Dirty air in our robot vacuum passes from the roller housing straight into the dust bin. The two openings face each other and need a seal between them.

Both openings are 54 mm wide and 19 mm high, with 3 mm corners. Use their common centre as the datum. The faces are parallel, 2.6 mm apart, and both lean by 1°. On the housing's side the flat face reaches 30 mm to each side, where rounded edges of about 2.4 mm radius begin, and 15.5 mm up. The bin slides in from above along these faces every time it is emptied; its lower edge has a 1.2 mm chamfer.

Suction is up to 0.02 bar, and the air carries dust and hair. The seal must stay on the robot when the bin comes out. One per robot, at 100,000 robots a year.

A lifted-out bin never returns to exactly the same place, so the seal must be soft and take up the difference. I use a foam ring, cut on a steel-rule die and glued to the roller housing. Flat sheet needs no mould.

The sheet is 4 mm thick. In the 2.6 mm gap it is squeezed by about a third, which closes it against 0.02 bar while the bin can still be pushed down by hand. The bin's chamfer presses the foam in gradually.

The hole matches the openings at 54 × 19 mm with 3 mm corners, so no edge stands in the air to catch hair. A rim of 4.5 mm all round gives the glue enough width to resist the sliding bin. The outside is then 63 × 28 mm. At each side the last 1.5 mm lies over the housing's rounded edge, so 3 mm of the rim is glued flat there.

The model, in CadQuery:

```python
"""Inlet seal."""

import cadquery as cq

INLET = (-27, 27, 39, 58)
SEAL_T, SEAL_RIM = 4, 4.5  # every foam seal is squeezed by a third


def oblong(w, h, r, thick):
    return cq.Workplane("XY").rect(w, h).extrude(thick).edges("|Z").fillet(r)


def gasket(outside, inside):
    return outside.cut(inside)


box = INLET

size = (box[1] - box[0], box[3] - box[2])

result = gasket(oblong(size[0] + 2 * SEAL_RIM, size[1] + 2 * SEAL_RIM, 3, SEAL_T), oblong(*size, 3, SEAL_T))
```
